Main lever of a pendulum letter scale. Datum: the main pin, seen from the front at zero.

- Main pin, and load pin 31 mm away, 38 degrees above level to the right: 1.2 mm dowels, turning in the lever on both sides of a 12 mm gap that holds column, stem and spacers.
- The stem, 4 mm thick, stays upright while the lever swings from -1.1 to 71.7 degrees clockwise.
- Arc rivet, 1.6 mm: 66 mm out, 4.5 degrees left of plumb.
- Brace rivet, 1.6 mm: 5 mm right, 3 mm down.
- Counterweight: a slit 1.7 mm wide, its floor 10 mm round the arc rivet, open toward it from the left. Two 2 mm pins cross it 6 mm left of that rivet, 4.5 mm apart; their spacing varies by 0.08 mm.
- Load: 50 N at the load pin against a stop, 1,290 N·mm about the main pin.
- 20,000 a year, dry pivots.

One strip of 1.5 mm half-hard C260 brass does it all: blanked, then folded. Brass runs dry on hard steel. The long arm is 7 mm wide, and 1,290 N·mm on that section gives about 105 MPa.

The short arm folds into a U, 15 mm over all, whose rear cheek runs back to the main pin. That cheek sends half of the moment through the fold, at about 140 MPa in shear. The 1.25 mm bearings are reamed in line through both cheeks after the fold, so bending errors do not put them out of line. The fold must still keep the 12 mm gap at both pins: column or stem, with its two spacers, fills 11.6 mm of it. The U closes 7.5 mm past the load pin; with the arm at its highest, its inner edge still clears the stem by about 0.4 mm.

At the lower end a tab, 11.5 mm wide and rounded to 9.8 mm, fills the counterweight's slit. The lower pin has a round hole and locates the weight. The upper one has a 2.4 x 2 mm slot, which takes up the scatter in spacing and still stops the weight from turning.

CAD program (FreeCAD, mm):

```python
"""Lever."""

import FreeCAD as App
import Part
from FreeCAD import Vector
from math import cos, radians, sin, sqrt


def swung(r, angle):
    """The point r from the main pivot, at an angle to the right of straight down."""
    return (r * sin(radians(angle)), -r * cos(radians(angle)))


CORNER = 0.5
ARM, ARM_RISE = 31, 38  # short arm between centres; its rise at zero
PIVOT, LOAD = (0, 0), swung(ARM, 90 + ARM_RISE)
PIN = 1.2
PLAY, GAP = 0.05, 0.2  # of a pin in its bearing; side room
RUN = PIN + PLAY
RIVET_HOLE = 1.7
LEVER_T, LEVER_W, LEVER_LAG = 1.5, 7, -4.5  # half-hard strip; the long arm hangs left of plumb
U_REACH, U_R = 7.5, 4  # the folded end: past the load pin, inside radius
U_W = 15  # over both cheeks; the rear one runs back to the main pin, so that they straddle stem and column
ARC_R = 66
ELBOW_RIVET = (5, -3)
NEAR_RIVET = (0, -ARC_R)  # on the long arm, before it is swung to its lag
WEIGHT_OFF = 15
TAB_W = 11.5
SLIT_D = 20
PEG_D = 2
PEG_X = 9
PEG_Y = 2.25
PEG_SLOT = 2.4  # the upper pin passes a slot in the tab: its length takes up the scatter of the pins' distance, its flanks square the weight
PEGS = [(PEG_X - WEIGHT_OFF, y - ARC_R) for y in (-PEG_Y, PEG_Y)]

ORIGIN, Z = Vector(0, 0, 0), Vector(0, 0, 1)


def strip(curves):
    """A piece of the strip, from its closed outline."""
    wire = Part.Wire([c.toShape() for c in curves])
    return Part.Face(wire).extrude(Z * LEVER_T)


def disc(centre, d):
    """A round of the strip's thickness, as an ear or to cut a hole."""
    return Part.makeCylinder(d / 2, LEVER_T, Vector(centre[0], centre[1], 0))


def upright_edges(shape):
    """The edges along Z."""
    return [e for e in shape.Edges if abs(e.tangentAt(e.FirstParameter).z) > 0.999]


def short_arm(z):
    """A cheek from the main pivot to the load pin, its underside at z."""
    a = Vector(0, LEVER_W / 2, 0)
    b = Vector(ARM, LEVER_W / 2, 0)
    c = Vector(ARM, -LEVER_W / 2, 0)
    d = Vector(0, -LEVER_W / 2, 0)
    arm = strip([
        Part.LineSegment(a, b),
        Part.LineSegment(b, c),
        Part.LineSegment(c, d),
        Part.Arc(d, Vector(-LEVER_W / 2, 0, 0), a),
    ])
    arm.translate(Vector(0, 0, z))
    arm.rotate(ORIGIN, Z, ARM_RISE)
    return arm


def bend(inset):
    """The rounded block of the folded end, inset from its outside."""
    block = Part.makeBox(
        U_REACH - inset, LEVER_W, U_W - 2 * inset,
        Vector(ARM, -LEVER_W / 2, LEVER_T - U_W + inset),
    )
    edges = [
        e for e in block.Edges
        if abs(e.tangentAt(e.FirstParameter).y) > 0.999 and e.CenterOfMass.x > ARM + 1
    ]
    return block.makeFillet(U_R + LEVER_T - inset, edges)


# long arm with its tab, drawn plumb
tab_r = SLIT_D / 2 - GAP
tab_x = sqrt(tab_r**2 - (TAB_W / 2) ** 2)
p1 = Vector(LEVER_W / 2, 0, 0)
p2 = Vector(LEVER_W / 2, -ARC_R - TAB_W / 2, 0)
p3 = Vector(-tab_x, -ARC_R - TAB_W / 2, 0)
p4 = Vector(-tab_x, -ARC_R + TAB_W / 2, 0)
p5 = Vector(-LEVER_W / 2, -ARC_R + TAB_W / 2, 0)
p6 = Vector(-LEVER_W / 2, 0, 0)
long_arm = strip([
    Part.LineSegment(p1, p2),
    Part.LineSegment(p2, p3),
    Part.Arc(p3, Vector(-tab_r, -ARC_R, 0), p4),
    Part.LineSegment(p4, p5),
    Part.LineSegment(p5, p6),
    Part.LineSegment(p6, p1),
])
long_arm = long_arm.makeFillet(
    CORNER, [e for e in upright_edges(long_arm) if e.CenterOfMass.y < TAB_W - ARC_R]
)

slot_x, slot_y = PEGS[1]
r = PEG_D / 2
half = (PEG_SLOT - PEG_D) / 2
s1 = Vector(slot_x + r, slot_y - half, 0)
s2 = Vector(slot_x + r, slot_y + half, 0)
s3 = Vector(slot_x - r, slot_y + half, 0)
s4 = Vector(slot_x - r, slot_y - half, 0)
peg_slot = strip([
    Part.LineSegment(s1, s2),
    Part.Arc(s2, Vector(slot_x, slot_y + PEG_SLOT / 2, 0), s3),
    Part.LineSegment(s3, s4),
    Part.Arc(s4, Vector(slot_x, slot_y - PEG_SLOT / 2, 0), s1),
])
long_arm = long_arm.cut(disc(NEAR_RIVET, RIVET_HOLE)).cut(disc(PEGS[0], PEG_D)).cut(peg_slot)
long_arm.rotate(ORIGIN, Z, LEVER_LAG)

# elbow, and the ear for the brace
ear = disc(ELBOW_RIVET, LEVER_W)
elbow_hole = disc(ELBOW_RIVET, RIVET_HOLE)
plate = long_arm.fuse(short_arm(0)).removeSplitter().fuse(ear).removeSplitter()
plate = plate.makeFillet(
    CORNER, [e for e in upright_edges(plate) if 0 < e.CenterOfMass.x < LEVER_W]
)
plate = plate.cut(elbow_hole)

# folded end and rear cheek
fold = bend(0).cut(bend(LEVER_T))
fold.rotate(ORIGIN, Z, ARM_RISE)
lever = plate.fuse(fold).fuse(short_arm(LEVER_T - U_W)).removeSplitter()
for x, y in (PIVOT, LOAD):
    lever = lever.cut(Part.makeCylinder(RUN / 2, U_W, Vector(x, y, LEVER_T - U_W)))

result = lever
Part.show(result)
```
